Inside a robot's wrist, just behind the tool flange, the front cover (the nose) must sit concentric with the reducer's fixed ring, and the flange bearing needs something to stand on. One piece should do both.

Take z from the wrist housing's front face, towards the tool.
- Fixed ring: 50 mm outside, standing out to z 4. Its screw heads reach 24.75 mm from the axis and z 7.
- Nose: seats on the same face; bore 55 mm to z 27, then a step to 51 mm for the bearing.
- Bearing: 40 × 51 × 5 crossed roller, outer ring from z 27 to 32, with a shim and the nose's shoulder beyond it.
- Turning inside: a hub of 21.7 mm radius, up to z 27.

The load moment of 12 N m puts about 240 N on the ring's face. The room is greased. 1,000 a year.

A plain ring does this job, so I turn it from 6061-T6 tube, which leaves little to cut away.

Outside it is 54.96 mm, a sliding fit in the nose. The 50 mm bore slips over the fixed ring and carries on at that size to z 24, because the screw heads leave only 0.25 mm beside them. The wall is then about 2.5 mm.

At the far end the bore closes to 48 mm over the last 3 mm. This gives the bearing's outer ring a face to stand on, and still clears the turning hub by 2.3 mm. The large outside diameter stops at z 26.5, and only a 50.6 mm lip reaches z 27. So the sleeve presses on the bearing and never on the nose's step.

The lip has π(25.3² − 24²) = 201 mm² of face. Even if a quarter of it takes the 240 N, that is 5 MPa.

The model, in OpenSCAD:

```openscad
// J6 sleeve. Here z runs from the wrist's centre towards the tool, so the housing's front face, the brief's z 0, lies at z 39.

$fn = 192;

WRIST_FRONT = 39;
J6_SLEEVE = [
    [25, WRIST_FRONT, 0.3],
    [27.48, WRIST_FRONT, 0.3],
    [27.48, 65.5, 0.5],
    [25.3, 65.5],
    [25.3, 66],
    [24, 66],
    [24, 63],
    [25, 63]
]; // centres the nose on the circular spline

function point(corner) = [corner[0], corner[1]];

// The point at a distance c from p towards q.
function towards(p, q, c) = p + c * (q - p) / norm(q - p);

// A turned half section; a corner [r, z, c] is chamfered.
function chamfered(profile) =
    let (n = len(profile))
    [
        for (k = [0 : n - 1])
            let (
                corner = profile[k],
                p = point(corner),
                before = point(profile[(k + n - 1) % n]),
                after = point(profile[(k + 1) % n])
            )
            each len(corner) > 2
                ? [towards(p, before, corner[2]), towards(p, after, corner[2])]
                : [p]
    ];

// A half section [r, z] revolved about z.
module turned(profile) {
    rotate_extrude()
        polygon(chamfered(profile));
}

turned(J6_SLEEVE);
```
